- This plate is the right wall of the hollow spine on a grab tine's leg, from the top of the arch down to the cast point.
- Datum: the tine's pivot; x outward, y up.
- It starts at x = 745, against the root's plate.
- Inner neighbour: a 390 x 20 mm shell. Its outer face has a 465 mm radius about (830, -105), then stands upright at x = 1,295.
- Outer neighbour: a 170 x 20 mm back. Its underside has a 662 mm radius about (785, -105) to 6.5° below level, then leans inward by 6.5°.
- The point's root lies at y = -700.
- The spine is 80 mm from its middle to its outside. From y = -490 it narrows to 43 mm at the point.
- Load: 149 kN at y = -900, square to the leg, shared with the opposite wall.
- 72 a year.

The wall works hardest in the arch, where the moment is about 149 kN x 1.285 m = 191 kN m. With walls of 25 mm the whole section has about 124 x 10⁶ mm⁴, and the wall's outer edge, 111 mm from the neutral axis, carries about 170 MPa. That suits S355.

The plate is laser-cut in one piece from arch to point, so no cross seam lies in the leg. Its depth falls with the moment, to 111 mm at the bend and 88 mm at the point.

To meet the narrow point, the lower end is bent inward by 10°. Over the last 210 mm this brings the outside from 80 to 43 mm. The inside radius is 75 mm, three times the thickness, which is gentle enough for cold bending. A bend also avoids a welded corner close to the point, where the knocks arrive.

The part in CadQuery (millimetres):

```python
"""Right leg side."""

import math
import cadquery as cq


def sin(degrees):
    return math.sin(math.radians(degrees))


def cos(degrees):
    return math.cos(math.radians(degrees))


def tan(degrees):
    return math.tan(math.radians(degrees))


def polar(radius, degrees):
    return cq.Vector(radius * cos(degrees), radius * sin(degrees))


PIVOT_Z = 900
FIT_UP = 0.15  # between welded plates that follow a cut or rolled edge
SHELL_T = 20
ARCH = cq.Vector(830, -105)
ARCH_R = 445
BACK = cq.Vector(785, -105)
BACK_R = 662
BACK_LEAN = 6.5
SIDE_SEAM = 745
SIDE_T = 25
NOSE_Z = 410
TIP_Z = 200
NOSE_ANGLE, NOSE_BEND_R = 10, 75
LEG_X = ARCH.x + ARCH_R
SEAT_H = SHELL_T + FIT_UP  # where the spine's plates stand, above the shell's face
SEAT_R, UNDER_BACK_R = ARCH_R + SEAT_H, BACK_R - FIT_UP
NOSE_Y, TIP_Y = NOSE_Z - PIVOT_Z, TIP_Z - PIVOT_Z


def on_arc(centre, radius, x):
    """The point above the centre of an arc, at that x."""
    return cq.Vector(x, centre.y + math.sqrt(radius**2 - (x - centre.x) ** 2))


BACK_KNEE = BACK + polar(UNDER_BACK_R, -BACK_LEAN)


def under_back(y):
    """The x of the spine's outer edge on the leg."""
    return BACK_KNEE.x + (y - BACK_KNEE.y) * tan(BACK_LEAN)


NOSE_FOLD_Y = NOSE_Y + (NOSE_BEND_R + SIDE_T) * tan(NOSE_ANGLE / 2)
NOSE_FOLD_X = under_back(NOSE_FOLD_Y - (NOSE_BEND_R + SIDE_T) * sin(NOSE_ANGLE))


def leg_side_flat():
    top, low = on_arc(BACK, UNDER_BACK_R, SIDE_SEAM + FIT_UP), on_arc(ARCH, SEAT_R, SIDE_SEAM + FIT_UP)
    ease = NOSE_FOLD_Y + 2 * SIDE_T
    return (
        cq.Workplane("XY")
        .moveTo(top.x, top.y)
        .threePointArc(BACK + polar(UNDER_BACK_R, 45), BACK_KNEE)
        .lineTo(under_back(ease), ease)
        .lineTo(NOSE_FOLD_X, NOSE_FOLD_Y)
        .lineTo(LEG_X + SEAT_H, NOSE_FOLD_Y)
        .lineTo(LEG_X + SEAT_H, ARCH.y)
        .threePointArc(ARCH + polar(SEAT_R, 45), low)
        .close()
        .extrude(SIDE_T)
    )


def leg_side_bend():
    """The leg side's lower end turns in toward the tip."""
    section = cq.Plane(origin=(NOSE_FOLD_X, NOSE_FOLD_Y, 0), xDir=(-1, 0, 0), normal=(0, 1, 0))
    return (
        cq.Workplane(section)
        .rect(NOSE_FOLD_X - LEG_X - SEAT_H, SIDE_T, centered=False)
        .revolve(NOSE_ANGLE, (0, -NOSE_BEND_R), (-1, -NOSE_BEND_R))
    )


def leg_side_nose():
    width = NOSE_FOLD_X - LEG_X - SEAT_H
    length = (NOSE_FOLD_Y - (NOSE_BEND_R + SIDE_T) * sin(NOSE_ANGLE) - TIP_Y - FIT_UP) / cos(NOSE_ANGLE)
    # x along the fold, y away from it
    beyond = cq.Plane(
        origin=(NOSE_FOLD_X, NOSE_FOLD_Y - NOSE_BEND_R * sin(NOSE_ANGLE), NOSE_BEND_R * (cos(NOSE_ANGLE) - 1)),
        xDir=(-1, 0, 0),
        normal=(0, -sin(NOSE_ANGLE), cos(NOSE_ANGLE)),
    )
    return (
        cq.Workplane(beyond)
        .polyline([(0, 0), (width, 0), (width, length), (NOSE_FOLD_X - under_back(TIP_Y), length)])
        .close()
        .extrude(SIDE_T)
    )


result = leg_side_flat().union(leg_side_bend()).union(leg_side_nose())
```
